In a toy quadcopter one motor hangs shaft down in a tubular sleeve. This cap closes the sleeve from below and keeps the motor in.

Measured in mm down from the sleeve's lower end:

- Sleeve: 10 outside. Two lugs at 0 and 180 degrees, 1.8 wide and 0.45 proud, with their catching faces 1.6 above the end.
- Motor: can 8 across, its front face 5.3 below the end. A neck 3.2 across stands 0.3 out of the face, and a 1 mm shaft 6 out of it.
- The propeller's hub, 3 across, turns on the shaft from 0.9 below the face.

In a fall the motor and propeller, 3.8 g together, pull on the cap at 100 g, or 3.7 N. The owner also pulls the propeller off against it. The cap must come off by hand for motor changes and go back on. It is made without mould slides, 100,000 a year.

A cap that is snapped on and off needs a plastic that bends repeatedly, so it is moulded in PP.

It is a cup 6.1 mm high with a 0.8 mm floor, on which the motor's face rests. The 5 mm hole clears the neck. It is also wider than the hub, which turns only 0.1 mm below the floor and so has nothing to rub on. Crush ribs stand in to 7.8 mm and grip the 8 mm can, so it cannot rattle.

Two slotted ears reach up over the lugs and catch by 0.35 mm. They are 0.8 mm thick. Notches 2 mm deep behind their legs give them 3.7 mm to bend over, and the strain is 1.5 x 0.8 x 0.35 / 3.7² = 3%. Without the notches the legs would bend over less than 2 mm and be strained far more.

The ear slots and the two side windows are open downward, so a straight-opening mould forms them.

The model, in CadQuery:

```python
"""Nose cap."""

from math import copysign, radians, tan
import cadquery as cq

FINE_DRAFT = 0.6
CAN_D = 8
BORE_D, SEAT_D, CRUSH_W, CRUSH_RAMP = 8.3, 7.8, 0.9, 0.8  # crush ribs grip the can at SEAT_D
SLEEVE_RIBS = (45, 135, 225, 315)
CAP_RIB_IN = 2.3
SLEEVE_D = 10
LUG_H = 1.6
NOSE_CAP_H = 6.1
CAP_FLOOR = 0.8
CAP_EDGE = 0.4
NOSE_CAP_HOLE = 5
EAR_W, EAR_GAP, EAR_T, EAR_UP, EAR_DOWN, EAR_SLOT = 4.2, 0.1, 0.8, 3.4, 2.8, 2.2
EAR_RELIEF, EAR_PLAY = 2, 0.15
NOSE_CAP_EARS = (0, 180)
NOSE_CAP_WINDOWS = (90, 270)
WINDOW_W, WINDOW_DOWN = 2.4, 3.3


def slope(angle):
    return tan(radians(angle))


def pair(x, y):
    return [(x, y), (-x, y)]


def about_z(body, angle):
    return body.rotate((0, 0, 0), (0, 0, 1), angle)


def web(profile, thickness):
    """A profile of (x, z) points, extruded across y."""
    return cq.Workplane("XZ").polyline(profile).close().extrude(thickness / 2, both=True)


def turned(profile):
    """A profile of (radius, z) points, revolved about z."""
    return cq.Workplane("XZ").polyline(profile).close().revolve(360, (0, 0, 0), (0, 1, 0))


def post(d, start, end, draft=FINE_DRAFT):
    """A round post or pin along z, d across at start, that narrows toward end by its draft."""
    return turned([(0, start), (d / 2, start), (d / 2 - abs(end - start) * slope(draft), end), (0, end)])


def block(x, y, start, end, draft=FINE_DRAFT):
    """A block over the spans x and y at height start, that narrows toward end by its draft."""
    lean = abs(end - start) * slope(draft)
    return (
        cq.Workplane("XY", origin=(sum(x) / 2, sum(y) / 2, start))
        .rect(x[1] - x[0], y[1] - y[0])
        .workplane(offset=end - start)
        .rect(x[1] - x[0] - 2 * lean, y[1] - y[0] - 2 * lean)
        .loft(ruled=True)
    )


def span(width, middle=0):
    return middle - width / 2, middle + width / 2


def crush_ribs(angles, tip, foot):
    """Sharp-crested ribs along a can's bore, with a ramp that starts at the height tip"""
    crest_r, wall = SEAT_D / 2, (SEAT_D + CRUSH_W) / 2
    rib = (
        cq.Workplane("XY", origin=(0, 0, foot))
        .polyline([(crest_r, 0), (wall, -CRUSH_W / 2), (wall, CRUSH_W / 2)])
        .close()
        .extrude(tip - foot)
        .cut(web([(crest_r - 1, tip), (BORE_D / 2 + 0.05, tip), (crest_r - 0.05, tip + copysign(CRUSH_RAMP, foot - tip))], 2))
    )
    return [about_z(rib, a) for a in angles]


def ear():
    """A slotted snap ear along x, on a cap whose mouth is at z = 0."""
    r = SLEEVE_D / 2
    inner, outer = r + EAR_GAP, r + EAR_GAP + EAR_T
    slot = (
        cq.Workplane("YZ")
        .polyline(pair(EAR_SLOT / 2 + 0.05, -EAR_DOWN - 1) + pair(EAR_SLOT / 2, LUG_H + EAR_PLAY)[::-1])
        .close()
        .extrude(outer + 1)
    )
    ring = turned([(r - 0.3, -EAR_DOWN), (outer - 0.3, -EAR_DOWN), (outer - 0.03, -EAR_DOWN + 0.3), (outer, 0), (outer - 0.04, EAR_UP), (inner + 0.3, EAR_UP),
                   (inner + 0.03, EAR_UP - 0.5), (inner, 0), (r - 0.3, 0)])
    return (
        cq.Workplane("YZ")
        .polyline(pair(EAR_W / 2, -EAR_DOWN) + pair(EAR_W / 2, EAR_UP)[::-1])
        .close()
        .extrude(outer + 1)
        .edges("|X and >Z")
        .fillet(EAR_W / 2 - 0.1)
        .cut(slot)
        .intersect(ring)
    )


def cap_room(height, ears, ribs):
    """A cap's bore with its crush ribs, and the notches behind the ears' legs that let them bend over 3.7 mm"""
    floor, legs = CAP_FLOOR - height, (EAR_SLOT / 2 - 0.1, EAR_W / 2 + 0.1)
    notch = block((CAN_D / 2 - 1, SLEEVE_D), legs, -EAR_RELIEF, 0, 0).intersect(post(SLEEVE_D + 2 * EAR_GAP + 0.02, -EAR_RELIEF, 0, 0))
    room = turned([(0, 0), (BORE_D / 2, 0), (CAN_D / 2 + 0.06, floor), (0, floor)])
    for rib in crush_ribs(ribs, -CAP_RIB_IN, floor - 0.1):
        room = room.cut(rib)
    for a in ears:
        for side in (notch, notch.mirror("XZ")):
            room = room.union(about_z(side, a))
    return room


def cap_window(height):
    return block((CAN_D / 2 - 0.3, SLEEVE_D), span(WINDOW_W + 0.1), -height - 0.5, -WINDOW_DOWN)


height = NOSE_CAP_H
hole = NOSE_CAP_HOLE
ears = NOSE_CAP_EARS
ribs = SLEEVE_RIBS
windows = NOSE_CAP_WINDOWS

cup = post(SLEEVE_D, 0, -height).faces("<Z").edges().fillet(CAP_EDGE)
for a in ears:
    cup = cup.union(about_z(ear(), a))
cup = cup.cut(cap_room(height, ears, ribs)).cut(post(hole, -height - 1, 0, 0))
for a in windows:
    cup = cup.cut(about_z(cap_window(height), a))

result = cup
```
